Screws for the lifting handles and a terminal bracket pass down through the hollow top plate of a fuel cell stack. Nobody can hold a nut in there with a spanner.

Requirements, from the upright screw axis:
- Thread M6; the screw comes through a 6.6 mm hole in a 3 mm aluminium skin.
- The skin's inner face is a hollow arc of radius 177 mm, whose middle lies 48 mm to one side. It falls away outward.
- On the outer side a web, leaning outward by 31° from upright, is 5.8 mm from the axis at 7.4 mm below the skin. The inner side is free for 20 mm.
- The nut enters from the plate's open end and slides up to 191 mm along the chamber.
- It must not turn while the screw is tightened.
- Working pull up to 1.7 kN, beside the tightening force.

A slice of flat bar does this: 10 mm wide, 25 mm long and 7.3 mm high at the screw. It slides along the chamber, and its length stops it turning. With 0.8 mm between its side and the web, a corner meets the web after about 4°.

The top is mitred at 15.7°, the slope of the skin 48 mm from the middle, so that the screw pulls square to the underside. The skin is hollow, so the flat top bears along its two long edges; the gap between them is only 0.08 mm.

The thread is longer than its own 6 mm diameter, which is ample for 1.7 kN. Stainless 303 cuts and taps cleanly and won't rust out of reach. Two saw cuts, one drilled hole and a tap make the whole piece.

The part in build123d (millimetres):

```python
"""Handle nut. A slot nut that lies under the crown's skin."""

import math
from build123d import *

UP = (Align.CENTER, Align.CENTER, Align.MIN)
CROWN_R = 180
TOP_SKIN = 3
HANDLE_SPAN = 96
HANDLE_SCREW_D = 6
HANDLE_NUT_W = 10
HANDLE_NUT_L = 25
HANDLE_NUT_H = 7.3
HANDLE_NUT_SLOPE = math.degrees(math.asin(HANDLE_SPAN / 2 / (CROWN_R - TOP_SKIN)))

with BuildPart() as nut:
    Box(HANDLE_NUT_W, HANDLE_NUT_L, 2 * HANDLE_NUT_H, align=UP)
    split(bisect_by=Plane(Location((0, 0, HANDLE_NUT_H), (0, HANDLE_NUT_SLOPE, 0))), keep=Keep.BOTTOM)
    Hole(HANDLE_SCREW_D / 2)

result = nut.part
```
